A small motor turns a floor robot's corner brush at 150 rpm through three gear stages. This part holds motor and gears; a lid closes it at z = 13.

Datum: the brush's axis at the motor's mounting face; z runs toward the brush, in mm.

- Motor: centre (0.4, 14.5), boss 6 across and 1.2 high, M2 threads at (−0.9, 22.9) and (1.7, 6.1).
- Two gears, 21.6 across, turn on fixed 2 mm steel pins at (13.7, 16.6) and (14.7, 3.1). Their undersides lie at z = 3.5 and 6.6.
- The nylon brush shaft, at (0, 0), has a 24.6 gear, a 5 mm end journal and a shoulder at z = 5.65.
- Chassis bosses for 2.6 mm screws meet the part at z = 6.3, at (−19.5, −1) and (24, −11).
- Stall torque at the brush: 0.1 N m.
- Keep grease in and dust out. 50,000 a year.

The case has to be a bearing as well as a box, so it is moulded in acetal, on which the nylon shaft runs without a separate bush.

At stall the last gear pair pushes with 0.1 N m / 12 mm = 8.3 N. That is light enough for a floor and walls of about 1.5 mm.

The wall follows the gears with 0.7 to 0.8 mm of air. Posts rise from the floor to just under each gear and hold the pins in 1.98 mm holes, a light press fit. A thicker post carries the shaft's journal in a 5.2 mm bore, and its top at z = 5.5 takes the thrust when the brush is pushed up.

The motor's boss centres it in the floor, and its screws go in from inside. Two ears at z = 6.3 reach the chassis bosses, and the mould parts there. Two inner bosses take the lid's screws.

The part in CadQuery (millimetres):

```python
"""Right side gear case."""

import math
import cadquery as cq

DRAFT = 0.7
MODULE_SCREW = (2.6, 8)
SMALL_SCREW = (2.2, 6.5)
SIDE_TRAIN = [(0.5, 12, 42), (0.5, 12, 42), (0.5, 12, 48)]
PIN_HOLE = 1.98
SIDE_MOTOR = (24.4, 12.3, 2, 8, 6, 1.2, 8.5, 2)
SIDE_ROOM = 11.5
SIDE_WALL_T = 1.5
SIDE_TRAIN_WAYS = (168, 86, -9)  # from the output to each shaft in turn
SIDE_EARS, SIDE_LID_SCREWS, SIDE_EAR_Z = [(19.5, -1), (-24, -11)], [(10, 14), (-27, 10.5)], 6.3  # from the brush's axis


def centre_distance(stage):
    return stage[0] * (stage[1] + stage[2]) / 2


def polar(r, degrees, at=(0, 0)):
    return at[0] + r * math.cos(math.radians(degrees)), at[1] + r * math.sin(math.radians(degrees))


SIDE_SHAFTS = [(0, 0)]  # output, second gear, first gear, motor
for side_stage, side_way in zip(SIDE_TRAIN[::-1], SIDE_TRAIN_WAYS):
    SIDE_SHAFTS.append(polar(centre_distance(side_stage), side_way, SIDE_SHAFTS[-1]))
SIDE_MOTOR_TURN = SIDE_TRAIN_WAYS[-1] + 90
SIDE_MOTOR_SCREWS = [polar(s * SIDE_MOTOR[6], SIDE_MOTOR_TURN, SIDE_SHAFTS[-1]) for s in (1, -1)]
SLOPE = math.tan(math.radians(DRAFT))


def hull(*circles, z=0, grow=0):
    """The outline that is stretched anticlockwise round circles (x, y, r)."""
    circles = [(x, y, r + grow) for x, y, r in circles]
    pairs = list(zip(circles, circles[1:] + circles[:1]))
    ways = [math.degrees(math.atan2(b[1] - a[1], b[0] - a[0]) - math.acos((a[2] - b[2]) / math.dist(a[:2], b[:2]))) for a, b in pairs]
    outline = cq.Workplane("XY", origin=(0, 0, z)).moveTo(*polar(circles[0][2], ways[-1], circles[0]))
    for (a, b), way, before in zip(pairs, ways, ways[-1:] + ways):
        outline = outline.threePointArc(polar(a[2], before + (way - before) % 360 / 2, a), polar(a[2], way, a))
        outline = outline.lineTo(*polar(b[2], way, b))
    return outline.close()


def turned(*points, at=(0, 0)):
    """A profile of (radius, z) revolved about z."""
    return cq.Workplane("XZ", origin=(*at, 0)).polyline(points).close().revolve(360, (0, 0, 0), (0, 1, 0))


def post(x, y, z0, z1, d, draft=0):
    """A round that is d across at z0 and narrows toward z1 by the draft."""
    end = d / 2 - abs(z1 - z0) * math.tan(math.radians(draft))
    return turned((0, z0), (d / 2, z0), (end, z1), (0, z1), at=(x, y))


def boss(x, y, tip, root, screw):
    return post(x, y, tip, root, 2 * screw[0] + 0.2, -DRAFT)


def hole(x, y, mouth, end, d, lead=0.3, draft=0):
    """A cored hole, d across at its end, with a lead-in at its mouth."""
    way, r = math.copysign(lead, end - mouth), d / 2 + abs(end - mouth) * math.tan(math.radians(draft))
    return turned((0, mouth), (r + lead, mouth), (r, mouth + way), (d / 2, end), (0, end), at=(x, y))


def pilot(x, y, mouth, end, screw):
    return hole(x, y, mouth, end, 0.8 * screw[0] - 2 * SLOPE * abs(end - mouth), draft=DRAFT)


def clearance(x, y, z0, z1, screw):
    return post(x, y, z0, z1, screw[0] + 0.4)


SIDE_PLANES = (3.5, 6.6, 9.7)  # underside of each stage's wheel
SIDE_TOP, SIDE_STEP = SIDE_WALL_T + SIDE_ROOM, 5.5  # the lid, and the step on which the brush shaft runs


def side_outline(z, grow=0.0):
    output, second, first, _ = SIDE_SHAFTS
    return hull((*output, 13), (*SIDE_LID_SCREWS[0], 1.6), (*SIDE_MOTOR_SCREWS[0], 2.4), (*first, 11.5), (*SIDE_LID_SCREWS[1], 1.6), (*second, 11.5), z=z, grow=grow)


def make_left_side_case():
    _, second, first, motor = SIDE_SHAFTS
    rim = SIDE_TOP + 0.6

    case = side_outline(SIDE_EAR_Z, SIDE_WALL_T + 0.06).extrude(-SIDE_EAR_Z, taper=DRAFT)
    case = case.union(side_outline(SIDE_EAR_Z, SIDE_WALL_T + 0.06).extrude(rim - SIDE_EAR_Z, taper=DRAFT))
    for x, y in SIDE_EARS:
        case = case.union(hull((x, y, 3.4), (0.6 * x, 0.3 * y, 5), z=SIDE_EAR_Z).extrude(-1.8))
    case = case.cut(side_outline(rim, 0.1).extrude(SIDE_WALL_T - rim, taper=DRAFT))

    for x, y in SIDE_LID_SCREWS:
        case = case.union(boss(x, y, SIDE_TOP, 1, SMALL_SCREW))
    case = (
        case.union(post(*first, SIDE_PLANES[0] - 0.1, 1, 4.6))
        .union(post(*second, SIDE_PLANES[1] - 0.1, 1, 4.2, -DRAFT))
        .union(post(0, 0, SIDE_STEP, 1, 7.8, -DRAFT))
    )

    for x, y in SIDE_LID_SCREWS:
        case = case.cut(pilot(x, y, SIDE_TOP, 3, SMALL_SCREW))
    for x, y in SIDE_EARS:
        case = case.cut(clearance(x, y, 0, SIDE_TOP, MODULE_SCREW))
    for x, y in SIDE_MOTOR_SCREWS:
        case = case.cut(post(x, y, -1, SIDE_WALL_T + 0.1, SIDE_MOTOR[7] + 0.3))
    return (
        case.cut(hole(*motor, 0, SIDE_WALL_T + 0.1, SIDE_MOTOR[4] + 0.1))
        .cut(hole(*first, SIDE_PLANES[0] - 0.1, 1, PIN_HOLE))
        .cut(hole(*second, SIDE_PLANES[1] - 0.1, 2, PIN_HOLE))
        .cut(hole(0, 0, SIDE_STEP, SIDE_WALL_T, 5.2, draft=DRAFT))
    )


part = make_left_side_case()

result = part.mirror("YZ")
```
